- Turned by finger and thumb, this part lets air into a vacuum line to set or release the vacuum, and must stay where it is put.
- Sits on a PP spigot. Datum: the shoulder at its root. The spigot is a 15° (half-angle) cone, 23.2 mm at the shoulder and 16.4 mm at its end, 12.6 mm out. A 3.5 mm radial air hole lies at 6.3 mm.
- A nut's flat face closes the end at 12.6 mm. An O-ring 17 x 2.5 lies against it and pushes this part up the cone with about 60 N when squeezed to 2.15 mm.
- The parts on both sides are 28 mm across.
- Torque 50 to 300 N·mm; shut to open within 90°.
- Dry running, solvent vapour, 15 to 40 °C. 1,000 a year.

It must slide dry, seal, and resist solvents: PTFE, turned from rod and cross-drilled.

The bore follows the 15° cone, 0.06 mm under its diameter, which is about what the O-ring's push stretches it. The cone turns 60 N along the axis into 60/sin 15° = 232 N on the seat. With friction of 0.05 at 10 mm radius that is 116 N·mm, and the O-ring's rubbing adds to it; the total is to be tested.

At 12 mm long, the ring has 0.3 mm free at each end, so it can creep up the cone as it wears. A recess 23.5 mm across and 1.85 mm deep holds the O-ring and sets its 2.15 mm gap to the nut.

The 3.5 mm hole at mid-length meets the spigot's. On a 19.8 mm circle the two part after about 20°. Outside it is 28 mm, flush with its neighbours, with a shallow knurl of 60 cuts for grip.

CAD program (build123d, mm):

```python
"""Bleed ring. The cushion ring, an O-ring, lies in its recess and presses it on the cone, which seals it and keeps its setting.
z = 0 is the ring's wide end, 0.3 mm out from the spigot's shoulder; +z points to the nut."""

from math import radians, tan
from build123d import *

BREAK = 0.5  # what the chamfer on turned edges takes off the diameter
VALVE_D = 28
RING_L = 12
SEAT_D, SEAT_ANGLE, RING_GAP = 23, 15, 0.3  # the ring seals on a cone, and is free at both ends to follow heat and wear
CUSHION_GAP = 2.15
CUSHION_ROOM = 23.5
SEAT_PRESS = 0.06  # what the cushion ring's 60 N stretch the ring by
SEAT_L = RING_L + RING_GAP - CUSHION_GAP
BLEED_D = 3.5
KNURL_TEETH, KNURL_W, KNURL_DEPTH = 60, 1.3, 0.15  # drawn straight
UP = (Align.CENTER, Align.CENTER, Align.MIN)


def turned(*outline):
    """The round body of an outline of (diameter, z)."""
    with BuildPart() as body:
        with BuildSketch(Plane.XZ):
            Polygon(*[(d / 2, z) for d, z in outline], align=None)
        revolve(axis=Axis.Z)
    return body.part


def radial(z, radius, side=-1):
    """A drill's place on a valve piece; the piece's -x points up in the product."""
    return Locations(Plane((side * radius, 0, z), z_dir=(side, 0, 0)))


def seat_d(z):
    """The diameter of the spigot's cone, z from the bleed ring's inner end."""
    return SEAT_D - 2 * z * tan(radians(SEAT_ANGLE))


with BuildPart() as ring:
    Cylinder(VALVE_D / 2, RING_L, align=UP)
    chamfer(ring.edges().filter_by(GeomType.CIRCLE), BREAK / 2)
    add(turned((0, RING_L), (0, 0), (SEAT_D - SEAT_PRESS, 0), (seat_d(SEAT_L) - SEAT_PRESS, SEAT_L), (CUSHION_ROOM, SEAT_L), (CUSHION_ROOM, RING_L)), mode=Mode.SUBTRACT)
    with BuildSketch(), PolarLocations(VALVE_D / 2, KNURL_TEETH):
        Polygon((-KNURL_DEPTH, 0), (0, -KNURL_W / 2), (KNURL_DEPTH, 0), (0, KNURL_W / 2), align=None)
    extrude(amount=RING_L, mode=Mode.SUBTRACT)
    with radial(RING_L / 2, VALVE_D / 2):
        Hole(BLEED_D / 2, VALVE_D / 2)

result = ring.part
```
